This piston pushes a centring rail against the wall of a pipe and guides it; a second, looser piston only helps to push. It runs in a 20 mm bore of anodised aluminium with air at 10 bar below it. Measured from its underside when retracted, the bore's roof is at 12.5 mm, with an 18 mm spring recess 1.3 mm deep and an 8 mm rod hole above. The rail's seat is at 15.2 mm, with a 1.1 mm shim (4.1 x 7.9) beneath the rail, which is held by an M4 screw. The stroke is 8.1 mm. A 16 x 20 x 2 mm cup seal and a conical return spring, 10.4 mm across at the piston and 3.7 mm high when nested, must fit. The wall pushes back with up to 235 N, and with 80 N sideways, 13 mm above the rod hole's mouth. We need 48 a year.

Air gives 1 N/mm² x 314 mm² = 314 N, enough to hold the rail on its stop against 235 N after spring and seal. Phosphor bronze slides well on the anodised bore, and the piston is turned from bar.

The head is 19.94 mm across and 4.4 mm thick, with a groove 2.15 mm wide and 2 mm deep for the seal. The nested spring needs 3.7 mm at full stroke, and the roof gives only 1.3 mm. I therefore sink a 2.4 mm seat into the head; without it the coils would stop the piston early. The seat's 14.6 mm diameter leaves 0.7 mm of wall to the seal groove.

The rod is 7.94 mm across and ends at 14.1 mm, which is the rail's seat less the shim. Its M4 thread is 8 mm deep. The side load bends it with 80 x 13 = 1,040 N mm, about 23 MPa.

The part in CadQuery (millimetres):

```python
"""Piston."""

import math
import cadquery as cq

SHIM = (4.1, 7.9, 1.1)
BLOCK_TOP = 59.8
PISTON_D = 20
PISTON_T = 4.4
PISTON_ROD = 8
PISTON_Z = 44.6
PISTON_PLAY = 0.06
CUP_SEAL = (2, 2.15)
RETURN_SEAT = (14.6, 18)
RETURN_SINK = (2.4, 1.3)
PITCH = {2: 0.4, 2.5: 0.45, 3: 0.5, 4: 0.7, 5: 0.8, 6: 1, 8: 1.25, 10: 1.5}
POINT = 0.5 / math.tan(math.radians(70))


def both(half, middle=0):
    return middle - half, middle + half


def tapped(d, depth):
    """A tapped hole's tool: thread, core and drill point, down from the origin."""
    r, core = d / 2, (d - PITCH[d]) / 2
    floor = depth + 4 * (r - core)
    return (
        cq.Workplane("XZ")
        .polyline([
            (0, 0.02), (r, 0.02), (r, -depth), (core, -depth),
            (core, -floor), (0, -floor - 2 * core * POINT),
        ])
        .close()
        .revolve(360, (0, 0, 0), (0, 1, 0))
    )


bore = PISTON_D
end = BLOCK_TOP - SHIM[2]
play = PISTON_PLAY
spigot = 0
edge = 0.3

top, groove = end - PISTON_Z, both(CUP_SEAL[1] / 2, PISTON_T / 2)
head_r = (bore - play) / 2
groove_r = bore / 2 - CUP_SEAL[0]
rod_r = (PISTON_ROD - play) / 2

part = (
    cq.Workplane("XZ")
    .polyline([
        (0, 0),
        (head_r - edge, 0),
        (head_r, edge),
        (head_r, groove[0]),
        (groove_r, groove[0]),
        (groove_r, groove[1]),
        (head_r, groove[1]),
        (head_r, PISTON_T - edge),
        (head_r - edge, PISTON_T),
        (rod_r, PISTON_T),
        (rod_r, top - edge),
        (rod_r - edge, top),
        (0, top),
    ])
    .close()
    .revolve(360, (0, 0, 0), (0, 1, 0))
)

# seat of the return spring
seat = (
    cq.Workplane("XY")
    .workplane(offset=PISTON_T)
    .circle((RETURN_SEAT[0] + spigot) / 2)
    .circle((PISTON_ROD + spigot) / 2)
    .extrude(-RETURN_SINK[0])
)

result = part.cut(seat).cut(tapped(4, 8).translate((0, 0, top)))
```
